Two meshing gears turn a robot's tool flange, in a grease-filled case that needs its rear closed, over a 0.5 mm paper gasket. From the flange axis (y left, z up), the case is 92 mm wide and runs from z 46 to -126, with 28 mm corners except a 4 mm one at upper right. It has M4 threads at y ±33, z 33, -40 and -113, and 5 mm dowels at (-40, -52) and (40, -28). The flange's 45 mm tail turns in a 45 × 52 × 4 seal. At z -80 sits a gearhead with a 44 mm body, sealed by an O-ring 4.5 mm along it, and four M3 screws on a 51 mm circle. A motor housing fixes behind with four M3 on a 56 mm square. A 5 mm assembly pin must come out at (30, -66) after closing. Tooth force reaches 200 N; 400 a year.

This plate sets the distance between the two gears, so accuracy matters more than strength. I mill it from 6061-T6 plate. The two dowel holes are reamed as a pair to H7 within 0.018 mm, and the gearhead's 44 mm seat is bored through.

It is 8 mm thick. That gives the gearhead's O-ring a full wall on both sides of its groove, and holds the 4 mm seal in a 4.5 mm deep seat with a 3.5 mm shoulder behind it. The shoulder's bore is 47, so the 45 mm tail runs free. The six M4 heads sink 4.4 mm and lie flush, with 3.6 mm left under them.

Gearhead and motor housing screw into M3 threads that go right through. The assembly pin leaves by an M8 threaded port, which a set screw then closes. All nine of these threads open into the grease, so their screws go in with medium threadlocker, which seals them. The outline is simply that of the case.

CAD program (FreeCAD, mm):

```python
"""Gear case lid.

x runs forward along the flange axis from the wrist's centre: the lid's rear face lies at x 133, its front face at 141.
"""

import math

import FreeCAD as App
import Part
from FreeCAD import Vector


def polar(r, angle, centre=(0, 0)):
    return centre[0] + r * math.cos(math.radians(angle)), centre[1] + r * math.sin(math.radians(angle))


def ring(d, count, start=0, centre=(0, 0)):
    return [polar(d / 2, start + 360 * k / count, centre) for k in range(count)]


def grid(us, vs):
    return [(u, v) for u in us for v in vs]


O = (0, 0)
X = Vector(1, 0, 0)
CLEAR = {3: 3.4, 4: 4.5, 5: 5.5, 6: 6.6, 8: 9, 10: 11, 12: 13.5, 14: 15.5, 16: 18}
GEAR_6_MODULE = 1
GEAR_6_TEETH = PINION_6_TEETH = 80
MOTOR_6_AT = (0, -GEAR_6_MODULE * (GEAR_6_TEETH + PINION_6_TEETH) / 2)
WRIST_HALF = 46
LID_6_X = 133
LID_6_FACE = 141
CASE_6 = [(-WRIST_HALF, MOTOR_6_AT[1] - WRIST_HALF, 28), (WRIST_HALF, MOTOR_6_AT[1] - WRIST_HALF, 28), (WRIST_HALF, WRIST_HALF, 28), (-WRIST_HALF, WRIST_HALF, 4)]

# hole patterns: level, spots (y, z), diameter, depth[, counterbore above the level: diameter, height]
LID_6_TAPS = grid((-33, 33), (33, MOTOR_6_AT[1] / 2, MOTOR_6_AT[1] - 33))
LID_6_DOWELS = [(-40, -52), (40, -28)]
LID_6_HOLES = (LID_6_X + 4.4, LID_6_TAPS, CLEAR[4], 3.6, (7.5, 4.4))
LID_6_PINS = (LID_6_X, LID_6_DOWELS, 5, 8)

# machined bores: level, centre (y, z), diameter, depth, lead-in chamfer
LID_6_SEAL = (LID_6_X, O, 52, 4.5, 0.5)
LID_6_BORE = (LID_6_X + 4.5, O, 47, 3.5, 0)
GEARHEAD_BODY = 44
GEARHEAD_SEAT = (LID_6_X, MOTOR_6_AT, GEARHEAD_BODY, 8, 0.5)

LOCK_PORT_6 = (LID_6_X, [polar(33.5, 25, MOTOR_6_AT)], 8, 8)  # the assembly pin is drawn out here
GEARHEAD_TAPS = (LID_6_X, ring(51, 4, 0, MOTOR_6_AT), 3, 8)
CAN_TAPS = (LID_6_X, [(y, MOTOR_6_AT[1] + z) for y, z in grid((-28, 28), (-28, 28))], 3, 8)


def outline(level, corners):
    """Polygon across x through (y, z, corner radius)."""
    points, runs = [Vector(level, y, z) for y, z, r in corners], []
    for k, p in enumerate(points):
        r = corners[k][2]
        a = (points[k - 1] - p).normalize()
        b = (points[(k + 1) % len(points)] - p).normalize()
        half = a.getAngle(b) / 2
        middle = (a + b).normalize()
        runs.append((p + a * (r / math.tan(half)), p + middle * (r / math.sin(half) - r), p + b * (r / math.tan(half))))
    edges = []
    for run, after in zip(runs, runs[1:] + runs[:1]):
        edges.append(Part.Arc(*run).toShape())
        edges.append(Part.LineSegment(run[-1], after[0]).toShape())
    return Part.Face(Part.Wire(edges))


def drill(level, spots, d, depth, sink=()):
    cuts = []
    for y, z in spots:
        cuts.append(Part.makeCylinder(d / 2, depth, Vector(level, y, z), X))
        if sink:
            cuts.append(Part.makeCylinder(sink[0] / 2, sink[1], Vector(level - sink[1], y, z), X))
    return cuts


def bore(level, centre, d, depth, lead):
    cuts = [Part.makeCylinder(d / 2, depth - lead, Vector(level + lead, *centre), X)]
    if lead:
        cuts.append(Part.makeCone(d / 2 + lead, d / 2, lead, Vector(level, *centre), X))
    return cuts


lid = outline(LID_6_X, CASE_6).extrude(X * (LID_6_FACE - LID_6_X))
for seat in (LID_6_SEAL, LID_6_BORE, GEARHEAD_SEAT):
    lid = lid.cut(bore(*seat))
for holes in (LID_6_HOLES, LID_6_PINS, GEARHEAD_TAPS, CAN_TAPS, LOCK_PORT_6):
    lid = lid.cut(drill(*holes))

result = lid.removeSplitter()
Part.show(result)
```
